This housing ends a robot's forearm and carries the reducer that rolls the wrist.

From the rear face, along the arm's axis: the arm has a 120 mm centring bore, 7 deep, and eight M12 threads on a 156 circle. The reducer's flange, 220 across, lies against the front face at 150 mm, with twelve M8 screws on a 200 circle. Its body, 179.84 in diameter, reaches 70 mm back into the housing. A 45 mm shaft comes through from the rear. On the outside, a small bar for a zeroing gauge takes two M5 screws at 105 and 123 mm, in line with one of the arm's M12 threads; the bar will be made to suit your diameter, up to 240.

At peak the housing bears 3,400 N m of bending and 1,700 N m of twist. Ten a year. The reducer must run true to the arm.

Everything here is round about one axis, so I turn it from thick 6061-T6 tube. At ten a year that saves a pattern and a core.

The outside is 220, flush with the reducer's flange. The reducer's bore leaves a 20 mm wall, and the 200 screw circle runs down its middle, with 6 mm of metal on either side of each M8 thread. Bending is light: 3,400,000 / 577,000 = 6 MPa. The screws set the wall, not the stress.

At the rear, a 22 mm flange with a 100 mm bore takes the M12 screws from inside. Their heads reach a radius of 87, just inside the 90 of the bore, so they must be tightened before the reducer goes in.

A 6 mm spigot centres the housing on the arm. At 119.84 in the 120 bore, it would let the housing lie 0.08 off the arm's axis, and the reducer with it. So the spigot is 120 g6, 119.966 to 119.988, which leaves 0.035 at most in an H7 bore; I ask the arm's designer to hold the bore to that, 120.000 to 120.035. In a 180 bore, the reducer's 179.84 body could lie another 0.08 off. So its bore is finished 0.02 to 0.05 over the body as measured, and drawn at 179.875, which leaves 0.025 at most, and 0.06 for the two fits together. The gauge bar's M5 threads are 12 deep and stop short of the bore.

CAD program (build123d, mm):

```python
"""Wrist housing."""

import math
from typing import NamedTuple
from build123d import *

LINK_LENGTH = 1250
FOREARM_LENGTH = 1300
HALF_TURN = Rot(0, 0, 180)
PITCH = {3: 0.5, 4: 0.7, 5: 0.8, 6: 1, 8: 1.25, 9.525: 1.5875, 10: 1.5, 12: 1.75, 16: 2, 20: 2.5, 24: 3}
TAP_DRILL = {3: 2.5, 4: 3.3, 5: 4.2, 6: 5, 8: 6.8, 9.525: 8, 10: 8.5, 12: 10.2, 16: 14, 20: 17.5, 24: 21}
CLEAR = {3: 3.4, 4: 4.5, 5: 5.5, 6: 6.6, 8: 9, 9.525: 10.5, 10: 11, 12: 13.5, 16: 17.5, 20: 22, 24: 26}
SINK = {4: 8, 5: 10, 6: 11, 8: 15, 9.525: 16, 10: 18, 12: 20, 16: 26}
SUNK_HEAD = 8.96
DRAFT = 1.5
LEAD = 0.8  # lead-in chamfer of seats and spigots
WIDE_SLIP = 0.16  # the reducer's body is this much under its nominal size
SPIGOT_SLIP = 0.023  # the middle of 120 g6, 119.966 to 119.988
BODY_SLIP = 0.035  # the middle of 0.02 to 0.05 over the reducer's body as measured


class Holes(NamedTuple):
    """A pattern of holes that go down from a plane. kind: drill, countersink, ream or tap (through), socket (reamed) or blind (tapped); sink: counterbore depth; above: metal that the counterbore clears over the plane."""

    plane: Plane
    points: list
    d: float
    depth: float
    kind: str = "drill"
    sink: float = 0
    sink_d: float = 0
    above: float = 0


class Seat(NamedTuple):
    """A round machined face or bore: its floor lies on the plane, and metal is taken from there up to height. cored: the hole that is there already; fit: bored, with a lead-in."""

    plane: Plane
    points: list
    d: float
    height: float
    cored: float = 0
    fit: bool = False


class Flat(NamedTuple):
    """A milled face between two corners."""

    plane: Plane
    low: tuple
    high: tuple
    height: float


def tapped(plane, points, m, depth, through=False):
    return Holes(plane, points, m, depth, "tap" if through else "blind")


def clear(plane, points, m, depth, sink=0, above=0):
    return Holes(plane, points, CLEAR[m], depth, "drill", sink, SINK[m] if sink or above else 0, above)


def up(z):
    return Plane.XY.offset(z)


def down(z):
    """Looks down; its y is the piece's -y."""
    return Plane((0, 0, z), (1, 0, 0), (0, 0, -1))


def facing(normal, origin, x_dir):
    return Plane(origin, x_dir, normal)


def polar(radius, angle, centre=(0, 0)):
    return centre[0] + radius * math.cos(math.radians(angle)), centre[1] + radius * math.sin(math.radians(angle))


def ring(pcd, count, start=0, centre=(0, 0)):
    return [polar(pcd / 2, start + 360 * k / count, centre) for k in range(count)]


def grid(xs, ys):
    return [(x, y) for x in xs for y in ys]


ORIGIN = [(0, 0)]


def machine(*features):
    """Cuts flats, seats and holes from the part that is being built."""
    for f in features:
        if isinstance(f, Flat):
            with Locations(f.plane * Pos(*f.low)):
                Box(f.high[0] - f.low[0], f.high[1] - f.low[1], f.height, align=Align.MIN, mode=Mode.SUBTRACT)
            continue
        r = f.d / 2
        if isinstance(f, Seat):
            outline = [(0, f.height), (0, 0), (r, 0), *([(r, f.height - LEAD), (r + LEAD, f.height)] if f.fit else [(r, f.height)])]
        else:
            pilot, foot = (TAP_DRILL[f.d] / 2, f.depth + 3 * PITCH[f.d]) if f.kind == "blind" else (r - 0.15, f.depth + 0.5)
            floor = [(0, -foot - 0.6 * pilot * (f.kind == "socket")), (pilot, -foot), (pilot, -f.depth)] if f.kind in ("blind", "socket") else [(0, -f.depth)]
            mouth = [(r, -f.sink), (f.sink_d / 2, -f.sink), (f.sink_d / 2, f.above)] if f.sink_d else [(r, r - SUNK_HEAD / 2), (SUNK_HEAD / 2, 0)] if f.kind == "countersink" else [(r, 0)]
            outline = [*floor, (r, -f.depth), *mouth, (0, f.above)]
        cutter = Solid.revolve(lathe(outline), 360, Axis.Z)
        add([cutter.moved(f.plane.location * Pos(x, y)) for x, y in f.points], mode=Mode.SUBTRACT)


def outline(points, plane=Plane.XY):
    """A face through points (x, y) or (x, y, corner radius)."""
    face = Face(Wire.make_polygon([p[:2] for p in points]))
    face = face if face.normal_at().Z > 0 else -face
    for x, y, radius in (p for p in points if len(p) > 2 and p[2]):
        face = face.fillet_2d(radius, [min(face.vertices(), key=lambda v: math.hypot(v.X - x, v.Y - y))])
    return face.moved(plane.location)


def lathe(points):
    """The half section (r, z) of a round piece."""
    return outline(points, Plane.XZ)


def stepped(*steps, start=LEAD, end=LEAD, bore=False):
    """A turned contour (r, z) through steps (d, z from, z to), with its two ends chamfered."""
    points = [(d / 2, z) for d, z0, z1 in steps for z in (z0, z1)]
    (r0, z0), (r1, z1), way = points[0], points[-1], 1 if bore else -1
    return [*([(r0 + way * start, z0)] if start else []), (r0, z0 + start), *points[1:-1], (r1, z1 - end), *([(r1 + way * end, z1)] if end else [])]


def turn(outside, bore=None):
    """Adds a round body with that outer contour and bore."""
    revolve(lathe(outside + (bore[::-1] if bore else [(0, outside[-1][1]), (0, outside[0][1])])), Axis.Z)


class Reducer(NamedTuple):
    body: float
    long: float
    flange: tuple  # across, from and to behind the output face
    case_screws: tuple  # circle, count, thread
    carrier: float
    out_screws: tuple
    through: bool  # the output's screws pass through the carrier from behind
    shaft: float
    ratio: int
    kg: float


A4_GEAR = Reducer(180, 97, (220, 9, 27), (200, 12, 8), 150, (110, 8, 10), False, 60, 119, 15)


def case_points(g, centre=(0, 0)):
    pcd, count, _ = g.case_screws
    return ring(pcd, count, 180 / count, centre)


DISC_R = 420
DISC_RIM = 392
DISC_CROWN = 406
COLUMN_NEAR = 142
DISC_SLOPE = (DISC_CROWN - DISC_RIM) / DISC_R
LINK_PART = 290
A3_FACE = 175
CUP_R = 152
A3_AT = (LINK_LENGTH, 0)
ARM_NOSE = 490
ELBOW_RIM = 118
SPIGOT_D = 120
SPIGOT_H = 6
EXTENSION_L = 290
EXTENSION_FLANGE = 22
BORE_D = 100
HOUSING_AT, HOUSING_L, HOUSING_D = ARM_NOSE + EXTENSION_L, 150, 220
HOUSING_OUTSIDE = stepped((SPIGOT_D - SPIGOT_SLIP, -SPIGOT_H, 0), (HOUSING_D, 0, HOUSING_L))
HOUSING_BORE = stepped((BORE_D, -SPIGOT_H, EXTENSION_FLANGE), (A4_GEAR.body - WIDE_SLIP + BODY_SLIP, EXTENSION_FLANGE, HOUSING_L), bore=True)
HOUSING_HOLES = [clear(down(0), ring(156, 8), 12, EXTENSION_FLANGE), tapped(up(HOUSING_L), case_points(A4_GEAR), 8, 20)]
FORK_GAP = 86
HAND_R = 83
HAND_BARREL_R = 75
GAUGE_THREAD = (10, 15)
LONG_GAUGE = 72
BLOCK_GAUGE_X = 16
GAUGE_BAR = (20, 16)
BAR_CHANNEL = (12, 1)
GAUGE_BAR_HOLES = [clear(up(0), grid((-84, -66), [0]), 5, GAUGE_BAR[1]), tapped(up(0), ORIGIN, GAUGE_THREAD[0], GAUGE_BAR[1], True)]
A1_GAUGE_R, A1_GAUGE_ANGLE, A2_GAUGE_AT, A4_GAUGE_X, A6_GAUGE_X, A6_GAUGE_ANGLE = 280, -38, (212, -20), -331, 196, 45
A3_PAD = (Pos(*A3_AT, LINK_PART) * Rot(0, 0, 45), CUP_R - 16, 161, A3_FACE - LINK_PART)  # where, from and to which radius, how deep
A5_PAD = (HALF_TURN, HAND_BARREL_R - 15, 78, -44)


def on_pad(pad, z):
    """A gauge's shoulder at that depth, in a block that lies on the pad's drafted face."""
    place, _, outer, _ = pad
    return Plane(place * Pos(outer, 0) * Rot(0, DRAFT, 0) * Pos(BLOCK_GAUGE_X, 0, z))


def on_bar(radius):
    """How far a gauge's shoulder lies from the axis of the housing that its bar rides."""
    return math.sqrt(radius**2 - BAR_CHANNEL[0] ** 2 / 4) + GAUGE_BAR[1]


GAUGES = {
    "A1": Plane(Rot(0, A1_GAUGE_ANGLE, 0) * facing((DISC_SLOPE, 1, 0), (A1_GAUGE_R, DISC_CROWN - A1_GAUGE_R * DISC_SLOPE, 0), (0, 0, 1)).location),
    "A2": Plane((*A2_GAUGE_AT, COLUMN_NEAR + LONG_GAUGE)),
    "A3": on_pad(A3_PAD, ELBOW_RIM + LONG_GAUGE - LINK_PART),
    "A4": facing((1, 0, 0), (on_bar(HOUSING_D / 2), 0, FOREARM_LENGTH + A4_GAUGE_X - HOUSING_AT), (0, 0, 1)),
    "A5": on_pad(A5_PAD, LONG_GAUGE - FORK_GAP),
    "A6": Plane(Rot(A6_GAUGE_ANGLE, 0, 0) * Pos(A6_GAUGE_X, 0, on_bar(HAND_R))),
}


def holder_threads(axis, holes):
    """Under the screws of a block or a bar."""
    return tapped(Plane(GAUGES[axis].location * holes.plane.offset(0.5 - holes.depth).location), holes.points, 5, 12)


A4_HOLDER_THREADS, A6_HOLDER_THREADS = (holder_threads(axis, GAUGE_BAR_HOLES[0]) for axis in ("A4", "A6"))

with BuildPart() as housing:
    turn(HOUSING_OUTSIDE, HOUSING_BORE)
    machine(*HOUSING_HOLES, A4_HOLDER_THREADS)

result = housing.part
```
